- Closes the battery opening in a rover's belly. The pack is fixed to the door and comes out with it for charging.
- Datum: opening's long centreline, x forward, mm. Opening: x -59.5 to 78, 31.5 wide.
- M3 threads on the centreline at x -64 and 82.5.
- The body's outer side is 20.75 right of the centreline; stay inside it.
- Above the opening, battery sockets take the room from x 57.9 forward.
- Packs: usually 105 x 24 x 34, at most 112 x 28 x 38, 180 g, with no fixing points of their own.
- The belly is 30.5 above the ground, and things 20 high must pass below.
- 100 a year; dry, some grit.

The pack has no fixing points, so a 16 mm hook-and-loop strap ties it down through two slots. Each slot is 3.4 mm wide and reaches from 11.9 to 15.3 mm off the centreline, so the strap runs close beside a 24 mm pack and a 28 mm one alike.

Two cross walls, 8 mm high and 112.8 mm apart, stop the pack from sliding far. They reach from x -59.2 to 57.2, just short of the sockets. They are 30.9 mm wide, so with 0.3 mm a side they also guide the door into the opening. They are 1.8 mm thick, which leaves a pack of the full 112 mm a play of 0.4 mm at each end. With 2.2 mm walls between the same outer faces it would have none, and a slightly tight print would pinch it.

The plate is 2.4 mm thick. With 2.4 mm screw heads the lowest point is 25.7 mm above the ground. It overlaps the opening by 3 mm at the sides and 9 mm at the ends, where the screws are. PLA, printed on its outer face with the stops upward, needs no support.

The model, in build123d:

```python
"""Battery door. The battery is strapped to it, and comes out with it. Its two stops pilot it in the opening."""

from build123d import *

UP = (Align.CENTER, Align.CENTER, Align.MIN)
SIDES = (-1, 1)  # right, left
M3_CLEAR = 3.3
RUN_GAP = 0.3
LEAD_IN = 0.5
PUSH_FIT = 0.1
HALF_W = 75
WALL = 5
BATTERY, BATTERY_ROOM, STRAP_W, STRAP_T = (105, 24, 34), (112, 28), 16, 1.2  # the largest pack is 112 x 28 x 38
BAY_X = (-59.5, 78)
BAY_Y = -38.5
BATTERY_AT = (-1, (BAY_Y - HALF_W + WALL) / 2)
DOOR_T, DOOR_LAP, DOOR_STOP, DOOR_BOSS_D = 2.4, 3, (1.8, 8), 9
PACK_PLAY = 0.4  # at each end of the longest pack
DOOR_SCREWS = [(x + s * DOOR_BOSS_D / 2, BATTERY_AT[1]) for x, s in zip(BAY_X, SIDES)]

opening = BAY_Y + HALF_W - WALL
with BuildPart() as door:
    with BuildSketch():
        with Locations((sum(BAY_X) / 2, 0)):
            RectangleRounded(BAY_X[1] - BAY_X[0] + 2 * DOOR_BOSS_D, opening + 2 * DOOR_LAP, 4)
        with Locations(*[(x, 0) for x, _ in DOOR_SCREWS]):
            Circle((M3_CLEAR + 0.2) / 2, mode=Mode.SUBTRACT)
        with Locations(*[(BATTERY_AT[0], s * (BATTERY[1] + BATTERY_ROOM[1] + 2 * STRAP_T) / 4) for s in SIDES]):  # slots for the strap
            Rectangle(STRAP_W + 1, (BATTERY_ROOM[1] - BATTERY[1]) / 2 + STRAP_T + 2 * PUSH_FIT, mode=Mode.SUBTRACT)
    extrude(amount=-DOOR_T)
    with Locations(*[(BATTERY_AT[0] + s * (BATTERY_ROOM[0] + 2 * PACK_PLAY + DOOR_STOP[0]) / 2, 0) for s in SIDES]):
        Box(DOOR_STOP[0], opening - 2 * RUN_GAP, DOOR_STOP[1], align=UP)
    chamfer(door.edges().group_by(Axis.Z)[-1], 0.7)
    chamfer(door.faces().sort_by(Axis.Z)[0].outer_wire().edges(), LEAD_IN)

result = door.part
```
